When a solar panel is packed, its leg folds into the frame's recess. Something must stop the leg before it reaches the fragile backsheet, and hold it there until a hand pulls it out.

Depth is from the sunny face, inset from the rail's outer face.
- Mounting corner: rail wall at inset 8.5 mm, inside of the flange at depth 23.8 mm. The flange is 1.2 mm thick and has a 3.3 mm hole at inset 15 mm.
- Stowed, a stay at inset 22.7 to 25.7 mm and the leg at 25.7 to 35.7 mm lie side by side, both from depth 10 to 25 mm. They swing in and out along the depth.
- The backsheet is at depth 6.35 mm.
- Nothing may stand beyond depth 27.5 mm.
- It must work by hand for years, in cold and sun. 20,000 a year; any mould may have one slide at most.

The part needs a stop, a spring and a mounting in one, which suits a moulding in tough PA6.

A hollow box fills the rail's corner and is riveted through the flange. From it a 1.6 mm floor runs under stay and leg at depth 10 mm. It stops them there and itself stays 2 mm off the backsheet.

At the floor's far end an arm stands up beside the leg, with 0.3 mm of play. Its barb laps the leg by 1 mm. Slopes of 45 degrees on both sides let the leg snap in and be pulled out. The arm is 16 mm long to the barb, so the strain is 1.5 x 1.6 x 1 / 16.1² = 0.9%. It ends at depth 27.4 mm.

The profile is constant over a width of 14 mm, with 0.5 degrees of draft from a parting line in the middle, so the mould needs no slide. The rivet hole runs across that draw and is drilled afterwards.

The part in CadQuery (millimetres):

```python
"""Leg clip. A box in the rail's corner, a floor that stops the leg, and a barbed arm: x is the depth, y the inset."""

import math

import cadquery as cq

DEPTH = 25
WALL, LIP = 1.2, 8.5
GUARD_CHEEK = 2.5
FLANGE_HOLES = 15  # inset of all holes in the rear flange
RIVET_HOLE = 3.3
LEG_DEPTH = 17.5
LEG_BAR = (15, 10)
LEG_BASE = (15, 14)
LEG_CLIP_WIDTH = 14
LEG_CLIP_WALL = 1.6
LEG_CLIP_PLAY = 0.3
BARB = 1
STAY_BAR = (15, 3)
STAY_PLAY = 0.2
BASE_INSET = LIP + LEG_BASE[1]
STAY_INSET, LEG_INSET = BASE_INSET + STAY_PLAY, BASE_INSET + STAY_PLAY + STAY_BAR[1]
LEG_TOP = LEG_INSET + LEG_BAR[1]
drilled = True

w, back, near, far = LEG_CLIP_WALL, DEPTH - WALL, STAY_INSET - LEG_CLIP_PLAY, LEG_TOP + LEG_CLIP_PLAY
floor, over, tip = LEG_DEPTH - LEG_BAR[0] / 2, LEG_DEPTH + LEG_BAR[0] / 2 + 0.1, DEPTH + GUARD_CHEEK - 0.1
half = LEG_CLIP_WIDTH / 2
draft = half * math.tan(math.radians(0.5))  # each face of a wall draws back by this much towards either side

outline = cq.Workplane("XY").polyline([
    (floor - w, LIP), (back - 0.5, LIP), (back, LIP + 0.5), (back, near), (floor, near), (floor, far - 0.3), (floor + 0.3, far),
    (over - LEG_CLIP_PLAY, far), (over + BARB, LEG_TOP - BARB), (tip, far), (tip, far + w), (floor - w + 1, far + w), (floor - w, far + w - 1),
]).close().val()
side = outline.offset2D(-draft, "intersection")[0].translate(cq.Vector(0, 0, half))

length, width = back - w - floor, near - LIP - 2 * w
pocket = (
    cq.Workplane("XY", origin=(floor + length / 2, LIP + w + width / 2, 0))
    .rect(length, width)
    .workplane(offset=half)
    .rect(length + 2 * draft, width + 2 * draft)
    .loft(ruled=True)
)

clip = cq.Workplane(obj=cq.Solid.makeLoft([outline, side], True)).cut(pocket).mirror("XY", union=True)
if drilled:
    clip = clip.cut(
        cq.Workplane("YZ", origin=(back, FLANGE_HOLES, 0)).circle(RIVET_HOLE / 2).extrude(1.5 * w, both=True)
    )

result = clip
```
